This shaft joins the two cranks that make a toy figure step, and takes its drive from a clutch hub between them.

Distances run outward from the shaft's middle, the same both ways unless stated.
- Cranks: acetal, with blind D-shaped bores, 2.94 mm across with the flat 0.97 mm from the axis, from 9.6 to 19 mm.
- The crank pins must stand half a turn apart; the cranks are alike, each with its pin a quarter turn round from its bore's flat.
- Clutch hub: the same D bore, from 2 to 9.6 mm on one side.
- The cranks' journals run in the gearbox from 16.4 to 18.6 mm.
- Each leg pulls on its crank pin at 23.5 mm, with up to 90 N.
- Torque to 70 mN m, or 100 mN m if the clutch runs dry.
- The cranks must not work off the ends.
- 200,000 a year.

The leg's pull decides the material: 90 N acts 6 mm outside the bearing's middle, which is 540 N mm. If the shaft took it all, its weakest section there would see about 370 MPa. Drawn C45 bar stands that and is bought at 3 mm diameter, so its diameter needs no machining.

The shaft is 38 mm long and ends on the floors of both bores. One flat, 1 mm from the axis, runs from end to end. It carries the torque without relying on the press alone. Because both cranks use the same flat, they go on only with their pins half a turn apart. A full-length flat also lets the clutch hub be pressed on from either end.

Near each end are two grooves, 0.8 mm wide and 2.6 mm across at the bottom. The crank's acetal settles into them and resists being pulled off. The ends have 0.6 mm chamfers to start the press, which reach 0.1 mm past the flat. Chamfers of 0.4 mm would stop 0.1 mm outside it, so the middle of its end edge would stay sharp and could shave the bores' flats, which stand 0.03 mm in its way.

The model, in OpenSCAD:

```openscad
// Crank shaft.

$fn = 96;
eps = 0.01;

// the flat, so far from the axis, runs from end to end; the chamfers reach past it
SHAFT_D = 3;
SHAFT_FLAT = 1;
SHAFT_L = 38;
SHAFT_CHAMFER = 0.6;

// at each end of the shaft; the crank's acetal settles into them
GROOVE_D = 2.6;
GROOVE_W = 0.8;
GROOVE_PITCH = 2;
GROOVE_COUNT = 2;

r = SHAFT_D / 2;
end = SHAFT_L / 2;

// The crank shaft's section, with its flat toward +y.
module shaft_face() {
    difference() {
        circle(r);
        translate([-SHAFT_D, SHAFT_FLAT]) square(2 * SHAFT_D);
    }
}

// What is turned off the upper end: the chamfer and the grooves.
module end_cuts() {
    rotate_extrude()
        polygon([
            [r - SHAFT_CHAMFER - eps, end + eps],
            [r + 1, end + eps],
            [r + 1, end - SHAFT_CHAMFER - 1]
        ]);
    for (k = [1 : GROOVE_COUNT])
        rotate_extrude()
            translate([GROOVE_D / 2, end - k * GROOVE_PITCH])
                square([r + 1 - GROOVE_D / 2, GROOVE_W]);
}

difference() {
    linear_extrude(SHAFT_L, center = true) shaft_face();
    end_cuts();
    mirror([0, 0, 1]) end_cuts();
}
```
